Hold the outer ring of a 30 x 72 x 19 ball bearing in its aluminium seat against 392 N of shaft thrust. The ring's face stands 0.2 mm proud of the surrounding hub, which has four M4 threads at 42 mm radius, at 45°; the shields inside 62 mm diameter and a 38 mm shaft collar must stay clear. The frame round it has a 114 mm bore, and the bobbins of the motor windings begin 5 mm behind the bearing face. Production is 3,000 motors a year, each with one.

A flat ring is enough, since the bearing stands proud and meets it before the hub does. It is laser-cut from 2 mm DC01, which needs no press tool, then tumbled and zinc plated.

The 64 mm bore clears the shields and laps the 72 mm outer ring by 4 mm all round. The 94 mm outside supports the whole of an M4 button head and stays 10 mm inside the frame bore. Four 4.5 mm holes match the hub. Plate and 2.2 mm heads together stay within the 5 mm to the bobbins.

Each screw takes 98 N of thrust with a lever of about 8 mm. On a strip 20 mm wide, less the hole, that bends the plate to 98 × 8 / 10.3 = 76 MPa. DC01 yields at 140 MPa or more. Tightening over the 0.2 mm step bends the plate further and may set it slightly, which is to be tested.

CAD program (build123d, mm):

```python
"""Bearing keeper."""

import math
from build123d import *

CLEAR = {2.5: 2.9, 3: 3.4, 4: 4.5, 6: 6.6}
KEEPER_D = 94
KEEPER_BORE = 64
KEEPER_T = 2
KEEPER_SCREW_R = 42


def polar(r, angle):
    return (r * math.cos(math.radians(angle)), r * math.sin(math.radians(angle)))


def ring_of(r, angles):
    return [polar(r, a) for a in angles]


def disc(d, z=0, at=(0, 0), bore=0):
    with BuildSketch(Plane.XY.offset(z)) as sketch:
        with Locations(*(at if isinstance(at, list) else [at])):
            Circle(d / 2)
            if bore:
                Circle(bore / 2, mode=Mode.SUBTRACT)
    return sketch.sketch


KEEPER_SCREWS = ring_of(KEEPER_SCREW_R, (45, 135, 225, 315))

with BuildPart() as keeper:
    extrude(disc(KEEPER_D, bore=KEEPER_BORE), KEEPER_T)
    extrude(disc(CLEAR[4], 0, KEEPER_SCREWS), KEEPER_T, mode=Mode.SUBTRACT)

result = keeper.part
```
